After each run, 96 used cartridges must be pushed off the nozzles of a dispensing head. Design the plate that does it.

Datum: the array's centre, at the underside of the block that carries the nozzles. The nozzles stand 12 × 8 at 9 mm pitch and are up to 6.6 mm thick in the plate's range; above 6 mm below the block they have hexagons 7.9 mm across corners. Four sprung columns at (±45, ±27) end 6.5 mm below the block in M3 threads 4 mm long, and move 20 mm down. Four 2.5 mm pins at (±27, ±36.5) reach 12 mm below the block.

Two gripper fingers push the plate down at x = 0, front and back, through notches 13 mm wide. Closed, their inner faces stand 43.6 mm from the centre; at rest, 50.5 mm. Studs at x = −28 and 12, 9 mm below the block, stand 4 mm out of these faces, so closed they end 39.6 mm from the centre. Together the fingers give 420 N at most, of which the springs take 25 N. Each cartridge may hold with 10 N. Room: x from −70 to 60, and down to 13 mm below the block. 300 a year.

The force is the problem. Ninety-six cartridges at 10 N need 960 N, and only 395 N is there. The underside is therefore stepped by 0.8 mm. The outer four columns are pushed first, the next four after them, and the middle four last. Each group of 32 then gets 12 N a cartridge.

The plate is milled from 6061, with all holes and steps cut in one clamping from below, then faced. It is 112 × 78 mm and 6 mm thick, thinning to 5.2 and 4.4 mm at the steps. The 6.9 mm holes clear the nozzles and leave 2.1 mm webs. The column threads lie in the full thickness, midway between four holes; 2.8 mm holes pass the pins.

Two ears, 10 mm wide, reach 48 mm from the centre: under the closed fingers, yet clear of them at rest. The long edges, 39 mm from the centre, clear the closed studs by 0.6 mm. The plate is weakest at the hole row beside its middle, where each half bends with 210 × 40.5/74 = 115 MPa.

The part in CadQuery (millimetres):

```python
"""Stripper plate. The closed fingers push it down by the two ears in its middle.

x and y run from the array's centre; the underside of the nozzles' block is at z = 351.5.
"""

import cadquery as cq

PROBE_PITCH = 9
PROBE_COUNT = (12, 8)
BLOCK_X = (-55, 55)
STRIPPER_Z, STRIPPER_Y, STRIPPER_EAR = (339, 345), 39, (5, 48)
STRIPPER_STEP = 0.8  # the plate meets a third of the cartridges at a time
STRIPPER_POSTS_AT = (45, 27)
BOX_PINS_AT = (27, 36.5)

end, (ear, reach), (low, high) = BLOCK_X[1] + 1, STRIPPER_EAR, STRIPPER_Z
base = cq.Workplane("XY", origin=(0, 0, low))

ears = base.rect(2 * ear, 2 * reach).extrude(high - low).edges("|Z").fillet(1)
plate = (
    base.rect(2 * end, 2 * STRIPPER_Y)
    .extrude(high - low)
    .edges("|Z")
    .fillet(3)
    .union(ears)
    .edges("|Z")
    .edges(cq.selectors.BoxSelector((-ear - 1, -STRIPPER_Y - 1, low), (ear + 1, STRIPPER_Y + 1, high)))
    .fillet(3.2)
)

for steps, columns in ((1, 4), (2, 2)):
    plate = plate.cut(base.rect(2 * columns * PROBE_PITCH, 2 * (reach + 1)).extrude(steps * STRIPPER_STEP))

top = cq.Plane(origin=(0, 0, high))
plate = (
    plate.copyWorkplane(cq.Workplane(top))
    .rarray(PROBE_PITCH, PROBE_PITCH, *PROBE_COUNT)
    .hole(6.9)
    .copyWorkplane(cq.Workplane(top))
    .rarray(2 * BOX_PINS_AT[0], 2 * BOX_PINS_AT[1], 2, 2)
    .hole(2.8)
    .copyWorkplane(cq.Workplane(top))
    .rarray(2 * STRIPPER_POSTS_AT[0], 2 * STRIPPER_POSTS_AT[1], 2, 2)
    .hole(3)
)

result = plate
```
